Design the first segment of a prosthetic hand's little finger: it covers the drive and carries the fingertip's joint. From the knuckle axis, x runs to the fingertip and z to the back of the finger.

A metal drive bracket, 12 mm wide with a round back up to z 18, fills x −14.4 to 7. From it a 10 mm motor runs along z 12 to x 28.8, with its two leads folded back along the lower +y side of its can, a 1.7 mm bundle at y 4.7, z 8.7 from x 28 to 14. From there they pass outside the bracket's +y cheek. The knuckle's 3 mm pin passes through at the origin.

The fingertip hinges on a 2.5 mm pin at x 38, z 10.5, with a tongue 7.1 mm wide. Its return spring hooks on a 1 mm pin 4.4 mm from that joint, 25° above x. A 0.8 mm pulling cord runs along the underside in two strands, from y ±3, z 5.4 at the knuckle to y ±1, z 4.9 at x 31. It bends the fingertip about as far as the knuckle turns, on a lever of at least 3.5 mm. The next finger is 19 mm away, and both wear 1.2 mm of rubber skin. The knuckle gives 1 N m at peak. We make 100 a year.

A hood, a tube and a fork in one thin piece, 100 times a year, is work for sintered PA12.

The hood slips over the bracket with 0.1 mm a side and is 14.2 mm wide. That leaves room between the fingers for the skins. Ahead of it a 13.4 mm tube surrounds the motor, in a 10.2 mm bore that ends 0.5 mm past the motor. The motor is bonded in, which also holds the housing on. A channel along one side takes the folded leads and opens through the tube's wall.

A full 14.2 mm collar between hood and tube, x 7 to 11, would stand about 0.3 mm into the cord's way and chafe it. So the collar's underside is cut back to the tube's 13.4 mm round, for 3.5 mm either side of the middle. The cut's edge at x 7 is rounded by 0.5 mm, since the cord clears it by only about 0.1 mm, and so is the tube's lower rim at x 31, where the cord turns toward the fingertip.

The fork's gap is 7.6 mm for the 7.1 mm tongue, between cheeks of 2.2 mm. The joint pin's holes are 2.45 mm, so the pin stays tight in the nylon and the fingertip turns on it. Sintering holds only about 0.2 mm, so these holes are printed at 2 mm and reamed to size. The knuckle's pin gets a 3.2 mm hole in the hood's −y cheek, because the metal bracket carries that joint. The +y cheek ends at z 9, above the pin, to let the leads pass. At peak, a load on the joint itself is 1 N m / 38 mm = 26 N, a light load for the tube. With the finger straight, a load 25 mm out on the fingertip is smaller, 1 N m / (38 + 2 × 25) mm = 11.4 N, since the fingertip turns along with the knuckle. But the cord that holds it then pulls with up to 11.4 N × 25 mm / 3.5 mm = 81 N, which the joint pin passes to the fork. With the finger bent, the pull grows: a load in line with the knuckle's axis leaves the whole 1 N m to the cord, which runs 5.4 mm from that axis, and 1 N m / 5.4 mm = 185 N. On the two cheeks that is 185 N / (2 × 2.2 mm × 2.5 mm) = 17 MPa, still well below the 45 MPa or so that sintered PA12 bears.

The model, in OpenSCAD, with the joint pin's holes at the 2 mm for printing:

```openscad
// Short digit housing.

$fn = 96;
eps = 0.01;

SHORT = 38;
TIP_Z = 10.5;
MOTOR_Z = 12;
MOTOR_D = 10;
BRACKET_HALF = 6;
BRACKET_BACK = -14.4;
BRACKET_FRONT = 7;
HOUSING_R = 7.1;
TUBE_R = 6.7;
HOOK_R = 4.4;
HOOK_ANGLE = 25;
JOINT_SEAT = 2;  // as printed; reamed to 2.45
JOINT_HALF = 6;
CORD_HALF = 3.5;
CORD_ROUND = 0.5;

LEAD_RIB = [4.7, MOTOR_Z - 3.3];  // the motor's leads, folded back along its can

function polar(r, angle) = [r * cos(angle), r * sin(angle)];

module block(x0, x1, y0, y1, z0, z1) {
    translate([x0, y0, z0]) cube([x1 - x0, y1 - y0, z1 - z0]);
}

module hole_x(at, d, depth) {
    translate(at) rotate([0, 90, 0]) cylinder(d = d, h = depth);
}

module hole_y(x, z, d) {
    translate([x, 0, z]) rotate([90, 0, 0]) cylinder(d = d, h = 20, center = true);
}

// An upright slot in y and z, round about the motor's axis.
module arch(r, low) {
    hull() {
        translate([0, MOTOR_Z]) circle(r);
        translate([0, low]) circle(r);
    }
}

// The bracket's side view, in x and z; open toward the collar.
module flank() {
    circle(4);
    polygon([
        [BRACKET_BACK, 2],
        polar(4, 250),
        polar(4, -15),
        [BRACKET_FRONT, 9],
        [BRACKET_FRONT + 1, 9],
        [BRACKET_FRONT + 1, 20],
        [BRACKET_BACK + 3.6, 20],
        [BRACKET_BACK, 20 - 3.6]
    ]);
}

module bracket() {
    intersection() {
        translate([BRACKET_FRONT, 0, 0]) rotate([90, 0, 90]) mirror([0, 0, 1])
            linear_extrude(BRACKET_FRONT - BRACKET_BACK + eps)
                difference() {
                    arch(HOUSING_R, MOTOR_Z - 20);
                    arch(BRACKET_HALF + 0.1, MOTOR_Z - 30);
                    translate([0, -20]) square([10, 29]);  // the leads pass on this side
                }
        rotate([90, 0, 0]) linear_extrude(20, center = true) flank();
    }
}

module collar() {
    translate([BRACKET_FRONT, 0, 0]) rotate([90, 0, 90])
        linear_extrude(4) translate([0, MOTOR_Z]) circle(HOUSING_R);
}

module tube(length) {
    translate([BRACKET_FRONT, 0, MOTOR_Z]) rotate([0, 90, 0])
        rotate_extrude() square([TUBE_R, length - 7 - BRACKET_FRONT]);
}

// the tube's outside, with rounded rims
module core(length) {
    h = length - 7 - BRACKET_FRONT;
    r = CORD_ROUND;
    translate([BRACKET_FRONT, 0, MOTOR_Z]) rotate([0, 90, 0])
        rotate_extrude()
            polygon(concat(
                [[0, 0]],
                [for (a = [-90:7.5:0]) [TUBE_R - r, r] + polar(r, a)],
                [for (a = [0:7.5:90]) [TUBE_R - r, h - r] + polar(r, a)],
                [[0, h]]
            ));
}

module fork(length) {
    c = 0.8;
    hull()
        for (p = [[-6, 1], [0, 0]])
            translate([length + p[0], 0, TIP_Z + p[1]]) rotate([90, 0, 0]) {
                cylinder(r = 6, h = 2 * (JOINT_HALF - c), center = true);
                cylinder(r = 6 - c, h = 2 * JOINT_HALF, center = true);
            }
}

// the cord passes under the collar, and turns at the tube's front rim
module cord_way(length) {
    difference() {
        block(BRACKET_FRONT - 1, length - 6, -CORD_HALF, CORD_HALF, 0, MOTOR_Z);
        core(length);
    }
}

module digit_housing(length) {
    hook = polar(HOOK_R, HOOK_ANGLE);
    difference() {
        union() {
            bracket();
            collar();
            tube(length);
            fork(length);
        }
        block(length - 7, length + 8, -3.8, 3.8, 0, 20);
        hole_x([0, 0, MOTOR_Z], MOTOR_D + 0.2, length - 8.7);
        hole_x([BRACKET_FRONT - 0.1, LEAD_RIB[0], LEAD_RIB[1]], 3, length - 9.5 - BRACKET_FRONT);
        hole_x([BRACKET_BACK - eps, LEAD_RIB[0], LEAD_RIB[1]], 2, 25 + eps);
        hole_y(0, 0, 3.2);
        hole_y(length, TIP_Z, JOINT_SEAT);
        hole_y(length + hook[0], TIP_Z + hook[1], 1.05);
        cord_way(length);
    }
}

digit_housing(SHORT);
```
